- The middle of a servo motor's body. It holds the steel stator core and joins the two end castings. Datum: rear face, z = 0; the front face is at z 40.5.
- Stator core: 56.09 mm across, 33 mm long, front end at z 37.15. It must not turn under 4.45 N m, even 100 K above room temperature. A 2 mm pin at z 8 on the -x side sets its angle.
- End castings: spigots 3.2 mm long, 55.02 mm in front and 56.02 at the rear.
- Four M3 screws run right through at (±26.5, ±16.5). A 2 mm dowel stands 2.5 mm out of each casting at (16.2, 27).
- M4 bolts with 7 mm heads must pass outside it at (±24.75, ±24.75).
- Earth screw M2.5 on the -x side, at y 9, z 4.8.
- Outside: 60 mm square, flush with the front casting. The rear casting stands 0.25 mm proud, except on the -x side, where it is milled flush next to the joint. Yearly need: 20,000.

Almost everything here runs straight through, so I extrude the section in 6063-T6, saw it to length and bore it. A casting would need draft in the bore.

The rear bore is 56 mm, so the core has 0.09 mm of interference and the frame goes on hot. At 100 K aluminium gains about 0.064 mm on the steel, which leaves 0.026. On 2 mm walls that is about 2.3 MPa, or some 56 N m at a friction of 0.15, far above 4.45.

The front bore is 55 mm, and the 0.5 mm step stops the core at z 37.15. Both mouths have lead-ins for the spigots. These are 0.02 mm over the bare bores, but the shrink fit on the core stretches both seats by more than that, so they slip in once the core is fitted.

The corners are scooped to a 5 mm radius, which clears the bolt heads by about 0.9 mm and leaves 1.9 mm of wall to the bore. The screw holes are 3.4 mm. The dowel holes are 2.1 mm, since the spigots do the centring. The side holes are drilled before boring, which removes their burrs.

CAD program (CadQuery, mm):

```python
"""Stator frame. z = 0 is its rear face."""

import cadquery as cq

BODY = 60
SCOOP_X, SCOOP_Y, SCOOP_R = 24, 25.3, 5  # centre and radius of the corner scoops
BRACKET_L = 20.5
FRAME_L = 40.5
Z_FRAME = -BRACKET_L
Z_HOUSING = Z_FRAME - FRAME_L
FRAME_EDGE = 1.8
TIE_X = 26.5
TIE_Y = 16.5
CAP_SCREW_X = 16.2
CAP_SCREW_Y = 27
LEAD_IN = 0.4
CLEAR_M3 = 3.4
SPIGOT_L = 3.2
FRONT_SEAT_D = 55
REAR_SEAT_D = 56
DOWEL_D = 2
DOWEL_IN = 3.5
DOWEL_HOLE = 2.1
Z_STACK_FRONT = Z_FRAME - SPIGOT_L - 0.15
STATOR_PIN_L = 3
Z_STATOR_PIN = -53
Z_POWER = -65
EARTH_AT = (8.8, 9)


def corners(x, y):
    return [(x, y), (-x, y), (-x, -y), (x, -y)]


def corner_cuts(x, y, r, length):
    """Four notches that open to the corners, each rounded about (x, y)."""
    return (
        cq.Workplane("XY")
        .pushPoints(corners(x + 6, y + 6))
        .rect(2 * (6 + r), 2 * (6 + r))
        .extrude(length)
        .edges("|Z")
        .fillet(r)
    )


def body(length, edge):
    """The motor's square, with its corners scooped out for the flange bolts."""
    return (
        cq.Workplane("XY")
        .rect(BODY, BODY)
        .extrude(length)
        .cut(corner_cuts(SCOOP_X, SCOOP_Y, SCOOP_R, length))
        .edges("|Z and (<X or >X or <Y or >Y)")
        .fillet(edge)
    )


FRAME_SIDE = cq.Plane(origin=(-BODY / 2, 0, Z_POWER - Z_HOUSING), xDir=(0, 0, 1), normal=(-1, 0, 0))

rear, front, step = REAR_SEAT_D / 2, FRONT_SEAT_D / 2, Z_STACK_FRONT - Z_HOUSING
bore = (
    cq.Workplane("XZ")
    .polyline([
        (0, 0),
        (rear + LEAD_IN, 0),
        (rear, 2 * LEAD_IN),
        (rear, step),
        (front, step),
        (front, FRAME_L - 2 * LEAD_IN),
        (front + LEAD_IN, FRAME_L),
        (0, FRAME_L),
    ])
    .close()
    .revolve(360, (0, 0), (0, 1))
)
ties = cq.Workplane("XY").pushPoints(corners(TIE_X, TIE_Y)).circle(CLEAR_M3 / 2).extrude(FRAME_L)
rear_dowel = cq.Workplane("XY").moveTo(CAP_SCREW_X, CAP_SCREW_Y).circle(DOWEL_HOLE / 2).extrude(DOWEL_IN)
front_dowel = rear_dowel.translate((0, 0, FRAME_L - DOWEL_IN))

# in the -x side: the earth thread, and the seat of the pin that clocks the stator
earth = cq.Workplane(FRAME_SIDE).moveTo(*EARTH_AT).circle(2.5 / 2).extrude(-6)
stator_pin = cq.Workplane(FRAME_SIDE).moveTo(Z_STATOR_PIN - Z_POWER, 0).circle(DOWEL_D / 2).extrude(-STATOR_PIN_L)

result = (
    body(FRAME_L, FRAME_EDGE)
    .cut(bore)
    .cut(ties)
    .cut(rear_dowel)
    .cut(front_dowel)
    .cut(earth)
    .cut(stator_pin)
)
```
